- Output of a steering servo: last wheel and horn shaft. Datum: its underside, on the axis.
- Lower bearing 5 × 11 × 3 mm, z 0 to 3, on a fixed 5 mm boss. Upper bearing 6 × 10 × 2.5 mm, z 7.2 to 9.7. O-ring for a 6 mm shaft, z 9.85 to 10.65.
- Driver: 13 teeth, module 0.4, 20°, shift +0.4, centres 10.4 mm, z 1.4 to 5. Ratio 3:1.
- On the driver's axis: 4.8 mm pinion, rising to z 1.5; 13.8 mm wheel, z 5 to 7.
- Horn: 25-tooth spline, 5.9 mm, end at z 15, M3 screw.
- Sensor key: 4.7 × 3.1 mm, rounded ends, z 3.65 to 5.85.
- Case track, radius 7 mm, z 5.1 to 7; its end faces lie 1.2 mm beyond the ±95° lines and must stop the gear there.
- 1.77 N·m with 88 N sideways at the horn. Dust.
- 3,000 a year.

One piece carries torque from teeth to horn, so no joint can slip. The 39 teeth take 1.77 N·m / 7.8 mm = 227 N. On a 3.3 mm face that is about 550 MPa at the root, hence hardened 16MnCr5, with nickel against rust.

The lower bearing is pressed into the gear from below, which saves height. The skirt round it is 13.4 mm across, inside the 14.28 mm root circle, so the hob clears it. A 0.3 mm relief keeps the gear off the bearing's inner ring.

The 6.6 mm hub passes the neighbouring wheel with 0.2 mm to spare and carries the upper bearing's inner ring. A lug on the wheel, 2.4 mm wide, is the stop. The wheel's lower tooth tips have a 0.3 mm chamfer, since the small pinion can rise past them.

A 5.2 mm groove under the spline gives the broach its run-out. The M3 thread is 5.5 mm deep, and 2.2 mm of solid steel separates its hole from the key socket.

CAD program (CadQuery, mm):

```python
"""Output gear. Origin on the underside of the skirt, which holds the lower bearing; the lug points to +y at mid travel.

Heights named _Z are measured from a seam of the case, 1.4 mm below the origin.
"""

import math
import cadquery as cq

BEARING_PRESS = 0.01
SLIP = 0.005
LEAD_IN = 0.3
STAGE_4 = (0.4, 13, 39, 0.4)
BACKLASH = 0.008
PRESSURE_ANGLE = 20


def wheel_of(stage):
    return stage[0], stage[2], -stage[3]


def tip_d(module, teeth, shift):
    return module * (teeth + 2 + 2 * shift)


GEAR_EDGE = 0.1
SPLINE_D, SPLINE_TEETH, SPLINE_L, SPLINE_END_Z = 5.9, 25, 3.85, 16.4  # 25T servo spline with an M3 horn screw
SPLINE_DEPTH, SPLINE_EDGE, SPLINE_LEAD = 0.3, 0.45, 0.9
CHIP_GROOVE_D, CHIP_GROOVE_W = 5.2, 0.5  # run-out of the broach, in the mouth of the case
HORN_THREAD, HORN_TAP_DRILL, HORN_THREAD_L, HORN_HOLE_L, HORN_SINK = 3, 2.5, 5.5, 6.5, 3.3
OUTPUT_Z, OUTPUT_T, HUB_D, SKIRT_D = 2.85, 3.3, 6.6, 13.4
TIP_EDGE = 0.3  # under the teeth of the wheel: the first pinion passes here when it rises in its end play
UPPER_BEARING, UPPER_BEARING_Z = (6, 10, 2.5), 8.6  # MR106, static rating 218 N; up to 202 N at stall, with the pull of the link
LOWER_BEARING, LOWER_BEARING_Z = (5, 11, 3), 1.4  # 685 open (618/5; the shielded one is wider), static rating 282 N; up to 245 N at stall, with the pull of the link
RELIEF_D, RELIEF_H = 9.4, 0.3  # keeps the gear off the inner ring
LUG_W, LUG_TOP_Z, LUG_FILLET = 2.4, 8.1, 1.6  # the stop on top of the wheel
STOP_RADIUS = 5.5
KEY_L = 4.6
KEY_W = 3
KEY_SOCKET_H = 2.55


def level(z):
    return cq.Workplane("XY", origin=(0, 0, z))


def cylinder(d, height):
    return level(0).circle(d / 2).extrude(height)


def turned(*points):
    """A ring or plug around the z axis, from its (radius, z) profile."""
    return cq.Workplane("XZ").polyline(points).close().revolve(360, (0, 0), (0, 1))


def drilled(d, depth):
    """A blind hole along +z, with the point of a 140 degree drill."""
    return turned((0, 0), (d / 2, 0), (d / 2, depth), (0, depth + d / 2 * math.tan(math.radians(20))))


def toothed(plane, module, teeth, shift, thinning=BACKLASH):
    """Outline of involute teeth, the first on +x."""
    alpha = math.radians(PRESSURE_ANGLE)
    base = module * teeth / 2 * math.cos(alpha)
    high = tip_d(module, teeth, shift) / 2
    low = module * (teeth - 2.5 + 2 * shift) / 2
    middle = (base + high) / 2
    thickness = module * (math.pi / 2 + 2 * shift * math.tan(alpha)) - thinning

    def point(radius, side, tooth=0):
        roll = math.acos(base / max(radius, base))
        half = thickness / (module * teeth) + math.tan(alpha) - alpha - math.tan(roll) + roll
        turn = 2 * math.pi * tooth / teeth + side * half
        return radius * math.cos(turn), radius * math.sin(turn)

    outline = plane.moveTo(*point(low, -1))
    for tooth in range(teeth):
        outline = (
            outline.lineTo(*point(base, -1, tooth))
            .threePointArc(point(middle, -1, tooth), point(high, -1, tooth))
            .threePointArc(point(high, 0, tooth), point(high, 1, tooth))
            .threePointArc(point(middle, 1, tooth), point(base, 1, tooth))
            .lineTo(*point(low, 1, tooth))
            .threePointArc(point(low, 0, tooth + 0.5), point(low, -1, tooth + 1))
        )
    return outline.close()


def spline_outline():
    return (
        cq.Sketch()
        .circle(SPLINE_D / 2)
        .parray(SPLINE_D / 2 - SPLINE_DEPTH, 0, 360, SPLINE_TEETH)
        .polygon([(0, 0), (SPLINE_DEPTH, -SPLINE_DEPTH), (SPLINE_DEPTH, SPLINE_DEPTH), (0, 0)], mode="s")
        .reset()
    )


end, hub, wheel = (z - LOWER_BEARING_Z for z in (SPLINE_END_Z, UPPER_BEARING_Z, OUTPUT_Z))

# shaft and spline
gear = (
    cylinder(UPPER_BEARING[0] - SLIP, end - SPLINE_L - CHIP_GROOVE_W)
    .faces(">Z")
    .chamfer(GEAR_EDGE)
    .union(cylinder(CHIP_GROOVE_D, end - SPLINE_L))
    .union(level(end - SPLINE_L).placeSketch(spline_outline()).extrude(SPLINE_L))
    .cut(
        turned(
            (SPLINE_D / 2 - SPLINE_EDGE, end),
            (SPLINE_D / 2 + SPLINE_EDGE, end - 2 * SPLINE_LEAD),
            (SPLINE_D / 2 + SPLINE_EDGE, end),
        )
    )
)

# the hub with its stop lug
lug_h = LUG_TOP_Z - OUTPUT_Z
lug = (
    level(wheel)
    .circle(HUB_D / 2)
    .extrude(lug_h)
    .union(level(wheel).center(0, STOP_RADIUS / 2).slot2D(STOP_RADIUS + LUG_W, LUG_W, 90).extrude(lug_h))
    .edges("|Z")
    .edges(cq.selectors.BoxSelector((-LUG_W, 0.1, 0), (LUG_W, HUB_D / 2, end)))
    .fillet(LUG_FILLET)
)
gear = gear.union(cylinder(HUB_D, hub)).union(lug)

# skirt and wheel
tip = tip_d(*wheel_of(STAGE_4)) / 2
gear = (
    gear.union(cylinder(SKIRT_D, wheel))
    .union(toothed(level(wheel), *wheel_of(STAGE_4)).extrude(OUTPUT_T))
    .cut(turned((tip - TIP_EDGE, wheel), (tip + TIP_EDGE, wheel), (tip + TIP_EDGE, wheel + 2 * TIP_EDGE)))
)

# horn screw
gear = (
    gear.faces(">Z")
    .workplane(origin=(0, 0, end))
    .cskHole(HORN_THREAD, HORN_SINK, 90, HORN_THREAD_L)
    .cut(drilled(HORN_TAP_DRILL, HORN_HOLE_L).rotate((0, 0, 0), (1, 0, 0), 180).translate((0, 0, end)))
)

# seat of the lower bearing and key socket
gear = (
    gear.cut(cylinder(LOWER_BEARING[1] - BEARING_PRESS, LOWER_BEARING[2]))
    .cut(turned((0, 0), (LOWER_BEARING[1] / 2 + LEAD_IN, 0), (LOWER_BEARING[1] / 2, LEAD_IN), (0, LEAD_IN)))
    .cut(cylinder(RELIEF_D, LOWER_BEARING[2] + RELIEF_H))
    .cut(level(LOWER_BEARING[2] + RELIEF_H).slot2D(KEY_L, KEY_W).extrude(KEY_SOCKET_H))
)

result = gear
```
